Please design the guide and seal for a pneumatic piston rod. A valve has two, so we need 120 a year.

The rod is stainless, ground to 19.95 mm, and slides 82 mm each way for half a million cycles. It is free to float at its far end, so there is little side load. Air above the guide reaches 0.6 MPa; below it are greased rollers and open surroundings.

The guide sits in an aluminium cover 14 mm thick. Measured down from the cover's top face, there is a recess 33 mm wide to 3 mm, then a 28 mm bore with a lead-in. Nothing may stand above the top face, as the piston stops 1.5 mm over it. At the top of the stroke a washer on the rod comes up to 30.5 mm below that face, and the rod's spanner flats to 25.95 mm; the flats must not touch a seal. The drive gets hot when the valve is baked at 120 °C.

A steel rod sliding some 82 km (500,000 x 164 mm) wants a bearing metal, so the gland is turned from CuSn12 bronze. Seat, bore and grooves are cut in one chucking, so they run true to each other.

It is 26 mm long. The 20 mm bore gives the rod 0.05 mm of play before the gland is pressed in, with about 15 mm of plain guide above the seal. Below that come a groove for a 20 x 2.5 mm O-ring, squeezed 15%, and one for a wiper that keeps grease and dirt out. The wiper's groove ends 24.25 mm down, 1.7 mm short of the rod's flats.

The outside is 28.03 mm, a press fit. Inside the cover it closes the bore by about 0.017 mm, so the rod keeps some 0.03 mm of play there and still slides freely. Aluminium grows more than bronze: 28 mm x 5.5e-6 x 100 K takes about 0.015 mm off the 0.03 of grip during a bake. So the press fit is not trusted alone. A 32 x 3 mm rim stops the air from pushing the gland out, and an O-ring in an outer groove seals it.

The part in build123d (millimetres):

```python
"""Rod gland. About the top of its rim."""

from build123d import *

TIGHT = 0.03
BREAK = 0.5
ROD_D = 20
GLAND_D = 28
GLAND_L = 26
GLAND_RIM_D = 32
GLAND_RIM_H = 3
GLAND_RING, GLAND_RING_H, GLAND_GROOVE_W = (25, 2), -8, 2.7
ROD_RING_H = -17
ROD_GROOVE = (3.3, 2.1)
WIPER_D, WIPER_W, WIPER_H = 24, 2.5, -23


def turned(outline):
    """A solid of revolution about z from (radius, z) corners."""
    with BuildPart() as part:
        with BuildSketch(Plane.XZ):
            with BuildLine():
                Polyline(*outline, close=True)
            make_face()
        revolve(axis=Axis.Z)
    return part.part


def ring_groove(inner_d, outer_d, z, width, root=0):
    """Cuts a groove about z, with its middle at that height, and that radius in its inner corners."""
    with BuildSketch(Plane.XZ) as section:
        with Locations((inner_d / 2, z)):
            Rectangle((outer_d - inner_d) / 2, width, align=(Align.MIN, Align.CENTER))
        if root:
            fillet(section.vertices().group_by(Axis.X)[0], root)
    revolve(section.sketch, Axis.Z, mode=Mode.SUBTRACT)


r, bore = (GLAND_D + TIGHT) / 2, ROD_D / 2
with BuildPart() as part:
    add(turned([(bore, BREAK - GLAND_L), (bore + BREAK, -GLAND_L), (r - BREAK, -GLAND_L), (r, 3 * BREAK - GLAND_L), (r, -GLAND_RIM_H),
                (GLAND_RIM_D / 2, -GLAND_RIM_H), (GLAND_RIM_D / 2, 0), (bore + BREAK, 0), (bore, -BREAK)]))
    ring_groove(GLAND_RING[0], GLAND_RIM_D, GLAND_RING_H, GLAND_GROOVE_W)
    ring_groove(ROD_D - 1, ROD_D + 2 * ROD_GROOVE[1], ROD_RING_H, ROD_GROOVE[0])
    ring_groove(ROD_D - 1, WIPER_D, WIPER_H, WIPER_W)

result = part.part
```
